Design the closed ring spring that draws twenty contact fingers inward onto a round conductor. The fingers stand at 18 degree steps, and the spring lies in round seats in their backs, of 7.5 mm radius and 4 mm deep. Measured from the contact's axis, the seat floors are at 44 mm at rest and 45.25 mm with the conductors in; the backs, over which the spring must be stretched at assembly, are at 48 mm. It should pull with about 60 N at rest and 63 to 77 N in use. Outside the fingers there is free room to 60 mm from the axis, and for 15 mm to either side of the seats' centre. The spring encircles 1,250 A at 50 Hz, in indoor air with some condensation. The shop can't weld it shut. Three go into each contact, or 60,000 a year.

Because the ring surrounds an alternating current, magnetic wire would heat; hard-drawn 316 is nearly non-magnetic and resists damp.

A 10 mm coil of 1.7 mm wire with 92 body turns gives 1.39 N/mm. Wound to 265 mm round the ring, it stretches to 308 mm in the seats (60 N) and 316 mm in use (70 N). Stress is about 400 MPa in use and 540 MPa over the backs. The body is wound open, at about 2.7 mm pitch. Close-wound, the same turns would be stretched about 140 mm and pull over 190 N, at 1,100 MPa.

To close the ring without a weld, one end steps down to a five-turn nib that screws into seven close turns at the other end. Both have a 2.3 mm pitch. The nib is wound 0.2 mm over the size of the socket's thread, so it grips.

The wire is coiled on a former and stress relieved. A 2% length error shifts the pull by a tenth, so each spring is load tested.

The model, in build123d:

```python
"""Garter spring."""

from itertools import accumulate
from math import cos, pi, sin
from build123d import *

SEAT_FLOOR_R = 44
WIRE_D = 1.7
COIL_D = 10
COIL_R = (COIL_D - WIRE_D) / 2
BODY_TURNS = 92
SEATED_R = SEAT_FLOOR_R + COIL_D / 2
DRAWN_IN = 0.2  # it is drawn stretched, and this far into the seats that it presses on
RING_R = SEATED_R - DRAWN_IN
SOCKET_TURNS = 7
JOINT_PITCH = 2.3
STEP_PITCH = 5
NIB_TURNS = 5
NIB_R = 2.8  # drawn squeezed, and just clear of the socket
JOINT_L = STEP_PITCH + (SOCKET_TURNS - 0.5) * JOINT_PITCH


def coil_runs(length, nib_r):
    """Nib, step, body and socket of a closed spring so long: turns, pitch, and the coil's radius at the start and the end."""
    return [(NIB_TURNS, JOINT_PITCH, nib_r, nib_r), (1, STEP_PITCH, nib_r, COIL_R),
            (BODY_TURNS, (length - JOINT_L) / BODY_TURNS, COIL_R, COIL_R), (SOCKET_TURNS, JOINT_PITCH, COIL_R, COIL_R)]


def wire_points():
    """Where the fitted wire crosses the spring's middle plane: by turns on its inside and its outside."""
    halves = [(0, -NIB_R)]
    for turns, pitch, start_r, end_r in coil_runs(2 * pi * RING_R, NIB_R):
        halves += turns * [(pitch / 2, (start_r + end_r) / 2), (pitch / 2, -end_r)]
    angles = accumulate(lead / RING_R for lead, _ in halves)
    return [Vector(cos(a), sin(a)) * (RING_R + out) for a, (_, out) in zip(angles, halves)]


points = wire_points()
with BuildPart() as spring:
    with BuildLine():
        for half, ends in enumerate(zip(points, points[1:])):
            TangentArc(*ends, tangent=(0, 0, (-1) ** half))
    with BuildSketch(Plane(points[0])):
        Circle(WIRE_D / 2)
    sweep()

result = spring.part
```
